The lowest part of a four-barrel carburetor carries both throttle shafts and bolts to a hot inlet manifold; 300,000 are needed a year. From the manifold face midway between the small bores (x forward, y left, z up, in mm), it meets 5/16 in bolts at (38, ±54) and (−105, ±54), ports of 34.9 at (0, ±34) and 57.2 at (−51, ±31), 8 mm cross shafts at z 8.5 over both pairs, and the float bowl's 1.5 mm gasket at z 16.5, with M5 screws at (−25, ±57), idle fuel at (21, ±24.5) and vacuum passages at (32, 0), (40, −37) and (−68, −64). Vacuum of 80 kPa puts 410 N on the rear shaft; 3 cubic feet a minute of crankcase gas enters at the front and may cost the passage at (32, 0) 2 kPa; and the throttle lever, at y 72.5 to 74.5, stops with its edge level at z 14.5.

The body must stay stiff and true on a hot manifold, so I die cast it in aluminium A380; zinc would creep there. The bores are cast 0.3 to 0.5 mm small in radius and the lower face 0.5 mm proud, then both are machined in one set-up, which keeps the bores square to the face.

The flange is 6 mm thick. Cross ribs carry the shaft bores, reamed from both sides. The rear shaft bears on about 15 mm of length in three lands: 410 N / (15 × 8) = 3.4 MPa on average, with more on the middle land.

A gallery cored from below, with a 3 mm roof, collects crankcase gas and feeds the vacuum passage at (32, 0). A channel 7 mm wide and 6 mm high, just ahead of the front shaft, opens it into both small bores. Its two openings total about 80 mm², so the gas costs about 1 kPa. A cast lug at the left stops the throttle lever.

CAD program (CadQuery, mm):

```python
"""Throttle body. Its manifold face lies at z = 45, not at 0."""

import cadquery as cq
from math import atan2, cos, degrees, hypot, radians, sin, tan

X, Y, Z = cq.Vector(1, 0, 0), cq.Vector(0, 1, 0), cq.Vector(0, 0, 1)
SIDES = (-1, 1)


def pair(x, y):
    return [(x, -y), (x, y)]


BASE, FLANGE_TOP, BODY_TOP = 45, 51, 61.5
WALL, DRAFT, BLEND, FACE_STOCK = 3, 1, 1.5, 0.5
PRIMARY_D, PRIMARY_Y = 34.9, 34  # 1-3/8 in
SECONDARY_D, SECONDARY_X, SECONDARY_Y = 57.2, -51, 31  # 2-1/4 in
PRIMARIES, SECONDARIES = pair(0, PRIMARY_Y), pair(SECONDARY_X, SECONDARY_Y)
FRONT_BOLTS = pair(38, 54)
REAR_BOLTS = pair(-105, 54)
BOLT_D = 8.7
MID_SCREWS = pair(-25, 57)
SIDE_SCREWS = pair(-68, 64)
BODY_SCREW_Z = 53
BODY_FRONT = 41
REAR_BOSS_TOP = 53
NEEDLE_Z = 50.5
PCV_D = 9.5
NEAR_BOSS, FAR_BOSS, SECONDARY_BOSS = -58, 66, 63.5
CHANNEL, CHANNEL_TOP = (5, 12), 51  # leads the crankcase gas from the vacuum gallery into both primaries, under the plates' rising edges
STOP_LUG, STOP_EDGE = (-28, -23), 6  # wide open, the throttle lever's edge lies level on this lug, so far above the shaft
BARREL_R = 29.5
TUBE_R = 20.5
PISTON_PORT = (32, 0)
IDLE_CHANNELS = pair(21, 24.5)
FRONT_PORT, REAR_PORT = (40, -37), SIDE_SCREWS[0]  # manifold vacuum for the capsules that pull the choke open
NIPPLE_D = 5
THROTTLE = (0, 53.5)
SECONDARY = (SECONDARY_X, 53.5)
THICK_SHAFT = 8
PIN_D = 2.5
LEVER_Y = 74.5
STOP_PIN_ANGLE = -20
PIN_REACH = 12


def revolved(profile):
    """A closed profile of (r, z), revolved about the upright axis."""
    return cq.Workplane("XZ").polyline(profile).close().revolve().val()


def hole(at, along, d, depth, tap=0, tap_depth=0):
    """A hole that ends in the drill's point."""
    r = d / 2
    mouth = [(tap / 2, 0), (tap / 2, tap_depth), (r, tap_depth)] if tap else [(r, 0)]
    tool = revolved([(0, 0), *mouth, (r, depth), (0, depth + 0.6 * r)])
    return tool.moved(cq.Location(cq.Plane(at, normal=along)))


def outline(corners):
    """A polygon of corners (x, y, radius)."""
    plan = cq.Workplane()
    for i, (x, y, r) in enumerate(corners):
        corner = cq.Vector(x, y, 0)
        before, after = corners[i - 1], corners[(i + 1) % len(corners)]
        u = (cq.Vector(before[0], before[1], 0) - corner).normalized()
        v = (cq.Vector(after[0], after[1], 0) - corner).normalized()
        half = u.getAngle(v) / 2
        start, end = corner + u * (r / tan(half)), corner + v * (r / tan(half))
        middle = corner + (u + v).normalized() * (r / sin(half) - r)
        plan = plan.lineTo(start.x, start.y) if i else plan.moveTo(start.x, start.y)
        plan = plan.threePointArc((middle.x, middle.y), (end.x, end.y))
    return plan.close()


def block(x0, x1, y0, y1, r=0):
    y0, y1 = sorted((y0, y1))
    if r:
        return outline([(x0, y0, r), (x1, y0, r), (x1, y1, r), (x0, y1, r)])
    return cq.Workplane().pushPoints([((x0 + x1) / 2, (y0 + y1) / 2)]).rect(x1 - x0, y1 - y0)


def discs(places, r):
    return [cq.Workplane().pushPoints([p]).circle(r) for p in places]


def bar(a, b, width):
    dx, dy = b[0] - a[0], b[1] - a[1]
    middle = ((a[0] + b[0]) / 2, (a[1] + b[1]) / 2)
    return cq.Workplane().pushPoints([middle]).slot2D(hypot(dx, dy) + width, width, degrees(atan2(dy, dx)))


def merged(plans):
    """Overlapping plans joined in a thin slab whose top lies at z = 0."""
    slab = plans[0].extrude(-1)
    for plan in plans[1:]:
        slab = slab.union(plan.extrude(-1))
    return slab


def blend(slab, r=BLEND):
    """The outline of a slab with its inside corners rounded; with a negative r, its outside corners."""
    wire = slab.faces(">Z").val().clean().outerWire()
    return cq.Workplane().add(wire.offset2D(r)[0].offset2D(-r)[0]).toPending()


def drafted(plan, z0, z1, draft=DRAFT):
    """A plan raised from z0, narrowing toward z1."""
    return plan.extrude(z1 - z0, taper=draft).translate((0, 0, z0))


def posts(places, r, z0, z1, draft=DRAFT):
    """Round bosses or cored holes from z0, narrowing toward z1."""
    post = revolved([(0, z0), (r, z0), (r - (z1 - z0) * tan(radians(draft)), z1), (0, z1)])
    return cq.Workplane(obj=cq.Compound.makeCompound([post.moved(cq.Location((x, y, 0))) for x, y in places]))


def rib(x0, x1, y0, y1, z0, z1, r=1, draft=DRAFT):
    return drafted(block(x0, x1, y0, y1, r), z0, z1, draft)


def leg_seat(spring, axis):
    """The height of the lug on which a torsion spring's straight leg lies."""
    wire, r = spring
    return axis[1] - r - wire / 2


THROTTLE_SPRING = (1.4, 6)  # wire, radius
SECONDARY_SPRING = (1, 5.5)
STOP_LUG_TOP = (
    SECONDARY[1] + (PIN_REACH - 0.25) * sin(radians(STOP_PIN_ANGLE)) - PIN_D / 2 * cos(radians(STOP_PIN_ANGLE))
)
PCV, PURGE = (BODY_FRONT + 4.5, -3, 52), (BODY_FRONT + 2.5, 14, 54)
OFF_IDLE = cq.Vector(cos(radians(25)), 0, -sin(radians(25)))
BODY_HOLES = [
    *[hole((*p, BODY_TOP), -Z, 3, BODY_TOP - NEEDLE_Z) for p in IDLE_CHANNELS],
    *[hole((*p, BODY_TOP), -Z, 3, 6) for p in (PISTON_PORT, FRONT_PORT)],
    hole((*REAR_PORT, BODY_TOP), -Z, 3, 17),
    *[hole((*p, BODY_TOP), -Z, 5.5, 10) for p in MID_SCREWS],
    *[hole((*p, BODY_TOP), -Z, BOLT_D, 18) for p in FRONT_BOLTS + REAR_BOLTS],
    *[hole((BODY_FRONT, y, NEEDLE_Z), -X, 3.3, 21.5, 4, 15) for _, y in IDLE_CHANNELS],
    *[hole((20, y, NEEDLE_Z), -X, 2, 8) for _, y in IDLE_CHANNELS],  # idle ports
    *[hole((13.5, y, 58), OFF_IDLE, 1.5, 8) for _, y in IDLE_CHANNELS],  # off-idle ports above the shut plates
    hole(PCV, -X, PCV_D, 11.5),
    hole(PURGE, -X, NIPPLE_D, 5),
    hole((PURGE[0] - 5, PURGE[1], PURGE[2]), -X, 1, 5),  # meters the fuel vapour drawn from the tank's charcoal canister
    *[
        hole((x, 67 * s, z), Y * -s, THICK_SHAFT, depth)
        for x, z in (THROTTLE, SECONDARY)
        for s, depth in ((1, 100), (-1, 36))
    ],
]


def body_plan():
    plans = [
        block(-45, BODY_FRONT, -30, 30),
        *discs(SECONDARIES, BARREL_R + WALL),
        *discs(PRIMARIES, TUBE_R + 1),
    ]
    for s in SIDES:
        plans.append(block(8, 46, 29.5 * s, 44 * s, 3))
        plans.append(block(35, 41, 40 * s, 52 * s))
    plans += discs(FRONT_BOLTS, 8.5)
    for screw, barrel in zip(MID_SCREWS, SECONDARIES):
        plans.append(bar(barrel, screw, 15))
    plans.append(bar(SECONDARIES[0], REAR_PORT, 10))
    return merged(plans)


def cast_throttle_body():
    foot = BASE - FACE_STOCK
    half = [(-86, 18, 6), (-104, 36, 8), (-116, 44, 6), (-116, 64.5, 8), (-20, 62, 4), (-14, 57, 4), (37, 57, 0.5)]
    flange = outline([*[(x, -y, r) for x, y, r in half], *half[::-1]])
    # manifold vacuum
    gallery = merged([block(-36, BODY_FRONT - 5, -20.5, 20.5)])
    for disc in discs(SECONDARIES, BARREL_R + WALL) + discs(PRIMARIES, TUBE_R + 1):
        gallery = gallery.cut(disc.extrude(-1))
    grooves = [
        bar((14, FRONT_PORT[1]), (28, FRONT_PORT[1]), 4),
        bar(REAR_PORT, (-61.5, -51.5), 4),
    ]

    body = drafted(blend(body_plan()), foot, BODY_TOP).union(drafted(flange, foot, FLANGE_TOP))
    for s in SIDES:
        body = body.union(rib(-94, -62, 57.5 * s, 61.5 * s, foot, 58))
        body = body.union(rib(-94, -90, 30 * s, 61 * s, foot, 57))
    body = (
        body.union(posts(pair(-72, 56), 2.2, foot, 57.8))
        .union(posts(REAR_BOLTS, 8.5, foot, REAR_BOSS_TOP))
        .union(rib(-6, 6, NEAR_BOSS, FAR_BOSS, foot, BODY_TOP - 1))
        .union(rib(SECONDARY_X - 6, SECONDARY_X + 6, -SECONDARY_BOSS - 2, SECONDARY_BOSS + 0.5, foot, BODY_TOP - 1))
        .union(rib(BODY_FRONT - 2, PCV[0], PCV[1] - 7, PCV[1] + 7, foot, BODY_TOP - 2, 2, draft=0.5))
        .union(rib(BODY_FRONT - 2, PURGE[0], PURGE[1] - 4.5, PURGE[1] + 4.5, foot, BODY_TOP - 2.5, 1.5, draft=0.5))
        .union(rib(-16, -4, -62, -52, foot, leg_seat(THROTTLE_SPRING, THROTTLE)))
        .union(rib(SECONDARY_X - 17, SECONDARY_X - 8, 58, 67, foot, leg_seat(SECONDARY_SPRING, SECONDARY)))
        .union(rib(SECONDARY_X + 8, -29, -73, -58, foot, STOP_LUG_TOP, 2))
        .union(rib(*STOP_LUG, 60, LEVER_Y + 0.8, foot, THROTTLE[1] + STOP_EDGE))
        .cut(posts(PRIMARIES, PRIMARY_D / 2 - 0.3, foot, BODY_TOP, 0.6))
        .cut(posts(SECONDARIES, SECONDARY_D / 2 - 0.3, foot, BODY_TOP, 0.6))
        .cut(drafted(blend(gallery, -BLEND), foot, BODY_TOP - WALL, 2))
        .cut(rib(*CHANNEL, -PRIMARY_Y, PRIMARY_Y, foot, CHANNEL_TOP, BLEND, 3))
    )
    for s in SIDES:
        body = body.cut(rib(21.5, 38, 28.5 * s, 41 * s, foot, BODY_TOP - WALL, 2.5, 2))
        body = body.cut(rib(33, 43, 33 * s, 40 * s, foot, BODY_TOP - WALL, 2.5, 2))
    body = body.cut(rib(-3, 3, 56, 61, foot, THROTTLE[1] + 2, 1.5, 2))
    for groove in grooves:
        body = body.cut(drafted(groove, foot, BASE + 2, 3))
    return (
        body.cut(posts([REAR_PORT], 1.3, foot, 59))
        .cut(posts(MID_SCREWS, 5.3, foot, BODY_SCREW_Z, 2))
        .cut(posts(FRONT_BOLTS + REAR_BOLTS, BOLT_D / 2 - 0.2, foot, BODY_TOP))
    )


body = (
    cast_throttle_body()
    .cut(cq.Workplane(origin=(0, 0, BASE)).rect(400, 400).extrude(-5))
    .cut(posts(PRIMARIES, PRIMARY_D / 2, BASE, BODY_TOP, 0))
    .cut(posts(SECONDARIES, SECONDARY_D / 2, BASE, BODY_TOP, 0))
)
for tool in BODY_HOLES:
    body = body.cut(tool)

result = body
```
